Design the last frame of our cargo drone's tail cone. It carries the pusher motor and ties the cone's skins together.

All positions are from the propeller's axis. The motor stands on the aft face, with a boss 78 mm across that reaches 23 mm forward and four M8 threads at 72 mm radius, 30 degrees above and below the horizontal. Cables up to 23 mm and hoses of 12 mm enter the motor at 70 mm radius: above, below, left and right. Four 30 mm square tubes in 6061 end on the forward face, 90 mm to each side and 100 mm up and down. The skins' inner faces lie about 179 mm to each side, 168 up and 213 down.

Motor and propeller weigh about 25 kg. Thrust reaches 1,750 N forward, torque 320 N m, and a hard landing 4 g. Quantity: 60 a year.

Everything here meets in one plane, so a flat plate does the job. I laser-cut it from 6 mm 6061, which welds to the four tubes. They take thrust and torque forward, and the skins are bonded round the edge. The adhesive is 0.15 mm thick at the aft face. From there the cone's taper opens the gap, at the forward face to about 1.3 mm above, 2 mm at the sides and 3.8 mm below, so the bond needs a thickened epoxy that fills the whole wedge.

The middle hole is 78.4 mm, so the motor's boss centres itself within 0.2 mm a side. Four 9 mm holes take the motor's screws. At peak torque each carries 320 / (4 x 0.072) = 1.1 kN, which the clamped joint should hold by friction.

The cable and hose ways are 36 mm, 6.5 mm clear round the thickest cable. They leave 12.8 mm of plate to the middle hole and about 14 mm to the nearest screw hole. Four more 36 mm holes lie in the lower half. The outline follows the smaller, aft side of the tapering cone, so the plate's square edge never fouls the skins.

The model, in CadQuery:

```python
"""Pusher bulkhead. x runs to port and y up from the ground, with the propeller's axis at (0, 1460); z runs forward from the aft face."""

import math
import cadquery as cq

BOND = 0.15  # bond line under a skin
SLIP = 0.1  # play a side between two cut or machined faces
CLEAR = {3: 3.4, 4: 4.5, 5: 5.5, 6: 6.6, 8: 9, 10: 11}
POD = (
    (-1378, 0, 1035, 1035, 1035, 2.6, 2.6),
    (-1369, 150, 992, 1070, 1035, 2.9, 2.9),
    (-1345, 274, 945, 1112, 1036, 3.2, 3.2),
    (-1265, 438, 850, 1215, 1042, 3.6, 3.4),
    (-1165, 528, 768, 1329, 1055, 3.8, 3.6),
    (-1040, 586, 702, 1445, 1074, 3.9, 3.8),
    (-900, 622, 657, 1556, 1092, 4.0, 3.9),
    (-743, 641, 627, 1666, 1100, 4.0, 4.0),
    (-500, 650, 605, 1770, 1100, 4.0, 4.0),
    (-250, 650, 600, 1817, 1100, 4.0, 4.0),
    (0, 650, 600, 1824, 1100, 4.0, 4.0),
    (400, 650, 600, 1765, 1100, 4.3, 4.0),
    (780, 640, 600, 1680, 1100, 4.6, 4.0),
    (1200, 605, 622, 1660, 1100, 4.4, 3.8),
    (1600, 530, 720, 1656, 1155, 3.9, 3.3),
    (2000, 420, 875, 1654, 1250, 3.3, 2.8),
    (2400, 295, 1060, 1652, 1350, 2.8, 2.4),
    (2650, 212, 1190, 1644, 1412, 2.4, 2.2),
    (2860, 146, 1316, 1606, 1460, 2.1, 2.1),
    (2920, 127, 1353, 1591, 1472, 2.1, 2.1),
)
CROWN = 0.05  # sides, roof and belly lean this much off their middle: the draft of the shells
POD_WALL = 4
PUSHER_Y, PUSHER_Z, BULKHEAD = 2740, 1460, 6
WAYS, LEAD_R, PLUG = 4, 70, 36  # ways: two for the windings and two for coolant; plug: holes in the seat
CAN_BOSS = 78
MOUNT_BOLTS = [(72 * math.cos(math.radians(a)), 72 * math.sin(math.radians(a))) for a in (30, 150, 210, 330)]


def fair(knots, values, u):
    """The value at u on a smooth curve through the values that never overshoots them."""
    k = min(max(sum(knot <= u for knot in knots) - 1, 0), len(knots) - 2)
    rate = lambda i: (values[i + 1] - values[i]) / (knots[i + 1] - knots[i])

    def slope(i):
        if i in (0, len(knots) - 1):
            return rate(min(i, len(knots) - 2))
        before, after, p, q = knots[i] - knots[i - 1], knots[i + 1] - knots[i], rate(i - 1), rate(i)
        return 3 * (before + after) / ((2 * after + before) / p + (after + 2 * before) / q) if p * q > 0 else 0

    h = knots[k + 1] - knots[k]
    t = (u - knots[k]) / h
    return (1 + 2 * t) * (1 - t) ** 2 * values[k] + t * t * (3 - 2 * t) * values[k + 1] + h * t * (1 - t) * ((1 - t) * slope(k) - t * slope(k + 1))


def ends_of(rows):
    """Where a hull begins and ends; an open end counts as lying further on."""
    return rows[0][0], rows[-1][0] + (1000 if rows[-1][1] else 0)


def station(rows, y):
    """A measure along the hull that slows down toward its closed ends, so that they come out round."""
    nose, tail = ends_of(rows)
    return math.acos(min(max(1 - 2 * (y - nose) / (tail - nose), -1), 1))


def hull_row(rows, u):
    knots = [station(rows, row[0]) for row in rows]
    return [fair(knots, [row[i] for row in rows], u) for i in range(1, 7)]


def hull_point(rows, u, turn):
    """The point of the outside at station u, turn degrees round from the widest line."""
    (nose, tail), (half, belly, roof, waist, above, below) = ends_of(rows), hull_row(rows, u)
    c, s, mean = math.cos(math.radians(turn)), math.sin(math.radians(turn)), (roof - belly) / 2
    high, n = (roof - waist, above) if s > 0 else (waist - belly, below)
    h = s * mean / high
    r = 1 / ((1 - CROWN) * (abs(c) ** n + abs(h) ** n) ** (1 / n) + CROWN * (math.hypot(c, h / 10) + math.hypot(h, c / 10)) / 1.1)
    return cq.Vector(half * r * c, nose + (tail - nose) * (1 - math.cos(u)) / 2, waist + mean * r * s)


def hull_spot(rows, y, turn, depth=0):
    """The point at y that lies depth under the outside, as (x, z)."""
    at = y
    for _ in range(3 if depth else 1):
        u = min(max(station(rows, at), 0.002), math.pi - 0.002)
        p = hull_point(rows, u, turn)
        normal = (hull_point(rows, u + 1e-4, turn) - p).cross(hull_point(rows, u, turn + 0.01) - hull_point(rows, u, turn - 0.01)).normalized()
        at = y + depth * normal.y
    p = p - normal * depth
    return p.x, p.z


def hull_ring(rows, y, depth=0):
    """The section at y, laid flat."""
    return [hull_spot(rows, y, 7.5 * k - 90, depth) for k in range(48)]


def both(x, y):
    return [(x, y), (-x, y)]


outline = hull_ring(POD, PUSHER_Y, POD_WALL + BOND)

bulkhead = (
    cq.Workplane("XY")
    .spline(outline, periodic=True, parameters=list(range(len(outline) + 1)), makeWire=True)
    .extrude(BULKHEAD)
)

# Pilot, screw holes and lead ways for a motor can.
bulkhead = (
    bulkhead.faces(">Z")
    .workplane(origin=(0, PUSHER_Z, 0))
    .hole(CAN_BOSS + 4 * SLIP)
    .pushPoints(MOUNT_BOLTS)
    .hole(CLEAR[8])
    .polarArray(LEAD_R, 0, 360, WAYS)
    .hole(PLUG)
)

result = (
    bulkhead.faces(">Z")
    .workplane(origin=(0, 0, 0))
    .pushPoints(both(148, 1420) + both(50, 1295))
    .hole(36)
)
```
